Five motor leads have to pass a spinning rotor inside a drum. This part holds them against the drum's wall. Heights run from the shell's rear end.

- Shell: 36 mm long, closed at both ends by other parts. T-slots in its rear 5.5 mm and front 8 mm, 14.8 x 3.2 mm with round ends, are centred 46.5 mm from the axis. Their mouth towards the axis is 8.6 mm wide.
- Rotor: 88 mm across, from 5.5 to 24.5 mm.
- Leads: three of 1.7 mm and two of 0.7 mm, side by side at 47 mm radius over a width of 7.7 mm. They turn inward in front of the rotor and again behind it.
- The leads are laid in first; the part goes in afterwards, from the rear.
- It must insulate, resist flame and stand about 80 °C. Yearly need: 1,000.

Since the leads are already in place, the duct has to slide in over them, lengthwise. Two rails with round outer ends fill the sides of the T-slots with 0.1 mm of play. They are 35.8 mm long, so the closed drum traps them with 0.2 mm to spare and no fastener is needed.

A web 1 mm thick joins the rails on the rotor's side. Its inner face lies 45 mm from the axis, 1 mm clear of the rotor, and the leads run behind it in a groove 8.4 mm wide. The web covers only 5.5 to 23.5 mm, so the leads can turn inward beyond each end. Its outer end edges are chamfered by 0.5 mm where they bend past.

The part is moulded in PBT with 30% glass and a V0 rating, which insulates and stays stiff when warm. The channel-shaped section has no undercuts, so a plain two-part tool is enough.

The part in CadQuery (millimetres):

```python
"""Lead duct. It lies on +x. Its rails slide in the shell's T-slots, and its back keeps the leads off the rotor."""

import cadquery as cq

EDGE = 0.5
SHELL_Z = 19
FRONT_Z = 55
SHELL_L = FRONT_Z - SHELL_Z
REAR_LAND = 5.5
WAY_W = 8.6
DUCT_R, DUCT_T, DUCT_W, DUCT_PLAY, DUCT_WALL, DUCT_BACK_L = 46.5, 3, 14.6, 0.1, 1, 18
DUCT_L, GROOVE_W = SHELL_L - 2 * DUCT_PLAY, WAY_W - 2 * DUCT_PLAY

rails = (
    cq.Workplane("XY", origin=(DUCT_R, 0, 0))
    .slot2D(DUCT_W, DUCT_T, 90)
    .extrude(DUCT_L)
    .cut(cq.Workplane("XY", origin=(DUCT_R, 0, 0)).rect(2 * DUCT_T, GROOVE_W).extrude(DUCT_L))
)

back = (
    cq.Workplane("XY", origin=(DUCT_R - DUCT_T / 2, 0, REAR_LAND))
    .box(DUCT_WALL, GROOVE_W, DUCT_BACK_L, centered=(False, True, False))
    .faces(">X")
    .edges("|Y")
    .chamfer(EDGE)
)

duct = rails.union(back)

result = duct
```
